- Holds two fisheye cameras back to back, one looking up and one down, so that their images keep matching. Datum: midway between them; u aft, y sideways, w up, in mm.
- Fisheye cameras: 8.5 g and 1.2 W each, bodies 16.9 square and 6 long, starting at w ±10.8, with their flat front sides at u -8.46. Each carries a lens ring and dome on its barrel, 1.6 g together, at about w ±37.
- Two forward cameras, 8 x 8, 0.6 g, with their backs at u -17.7, w ±26.3.
- A 14 x 20 x 0.8 circuit board with a gyroscope: rear face at u -11.4, M1.6 screws at w ±6.3.
- The nose housing clamps it at y ±10.6, w 3, between faces at u -9.7 and -8.5.
- Vibration from rotors at 115 to 190 Hz; -10 to 40 °C.
- The factory doesn't cast magnesium.
- 150,000 a year.

Any bend between the two fisheye cameras shifts their images, so both go on the flat back of a single spine. Aluminium A380 is far stiffer than a plastic and spreads the cameras' heat. At this volume it is die cast, and only the screw holes are drilled, two of them also tapped.

The spine is 1.2 mm thick, as the clamping faces ask, and 62 mm high. A 12 mm wide shelf stands out behind it near the inner end of each fisheye camera. It doesn't touch the camera: the gap is 0.16 mm at the spine and, with the draft, 0.53 mm at the shelf's rear edge. So a jig must hold the cameras at w ±10.8 while their adhesive sets.

Nor does the shelf stiffen the spine against a bend between the cameras, since it runs across the spine and not along it. The plain section, 15.2 x 1.2 mm, does that alone, and it is too weak. Its second moment is 15.2 x 1.2³ / 12 = 2.19 mm⁴. The housing holds the spine at w 3, so 13.8 mm of it can bend before the lower camera: at 71 GPa that gives 71,000 x 2.19 / 13.8 = 11,300 N mm/rad. With the camera's 8.5 g taken at 24 mm from the middle of the bend, and the 1.6 g of its lens ring and dome at 35 mm, the inertia is 6,900 g mm². The camera then swings at roughly 200 Hz, too near the rotors' 190 Hz.

So two ribs must be added behind the spine, at y ±5 from shelf to shelf, each 1.2 mm thick and 3 mm high. They raise the second moment to 30 mm⁴ and the swing, by the same sum, to over 700 Hz, which leaves room for the give of ears and housing. They add 0.3 g and leave the die in the same direction as the shelves.

Two hollow pads reach forward to the small cameras. They are cored from behind, since solid blocks would add mass and cool slowly. Two short pegs carry the circuit board, so its gyroscope moves with the lenses. An opening in the spine at each fisheye camera takes out a little more metal.

The model, in CadQuery:

```python
"""Camera carrier. Both fisheye cameras are bonded to the flat back of one spine, so that their stitching holds."""

import cadquery as cq

EYE_W, EYE_U = 26.3, -25.8  # forward cameras
SCREW_D = 1.6
CLEAR = 1.9
NOSE_SCREW, SPINE_U, SPINE_T = (10.6, 3.0), -9.7, 1.2
FISHEYE_W = 10.8
LIGHT_BOARD, LIGHT_U, LIGHT_HOLES = (14, 20, 0.8), -12.2, (-6.3, 6.3)


def prism(profile, start, end, draft):
    """A (y, z) profile run along x; it narrows toward its end."""
    return cq.Workplane("YZ", origin=(start, 0, 0)).placeSketch(profile).extrude(end - start, taper=draft)


def up_and_down(length, width, w, radius):
    """Two rounded rectangles, at w above and below the middle."""
    return cq.Sketch().push([(0, w), (0, -w)]).rect(length, width).reset().vertices().fillet(radius)


CAMERA_U = EYE_U + 8.1  # the forward cameras' backs
drilled = True

back, (ear_y, ear_w) = SPINE_U + SPINE_T, NOSE_SCREW
half = [(5.4, -31.2), (7.6, -20), (7.6, ear_w - 4), (ear_y + 2.2, ear_w - 2.4), (ear_y + 2.2, ear_w + 2.4), (7.6, ear_w + 4), (7.6, 20), (5.4, 31.2)]
spine = cq.Sketch().polygon([*half, *((-y, w) for y, w in reversed(half)), half[0]]).vertices().fillet(1.2)
light_points = [(0, w) for w in LIGHT_HOLES]

carrier = (
    prism(spine, back, SPINE_U, 3)
    .union(prism(up_and_down(8.4, 8.4, EYE_W, 1.8), SPINE_U + 0.3, CAMERA_U, 2.5))
    .union(prism(up_and_down(12, 1.9, FISHEYE_W - 1.1, 0.8), back - 0.3, 2, 2))
    .union(prism(cq.Sketch().push(light_points).circle(4.4 / 2).reset(), SPINE_U + 0.3, LIGHT_U + LIGHT_BOARD[2], 3))
    .cut(prism(up_and_down(6, 6, EYE_W, 1.2), back + 0.1, CAMERA_U + 1.2, 3.5))
    .cut(prism(up_and_down(7, 7, 16.5, 1.5), back + 0.1, SPINE_U - 0.1, 8))
)
if drilled:
    carrier = carrier.cut(
        cq.Workplane("YZ", origin=(-14, 0, 0)).pushPoints(light_points).circle(SCREW_D / 2).extrude(7)
    ).cut(
        cq.Workplane("YZ", origin=(-11, 0, 0)).pushPoints([(-ear_y, ear_w), (ear_y, ear_w)]).circle(CLEAR / 2).extrude(4)
    )

result = carrier
```
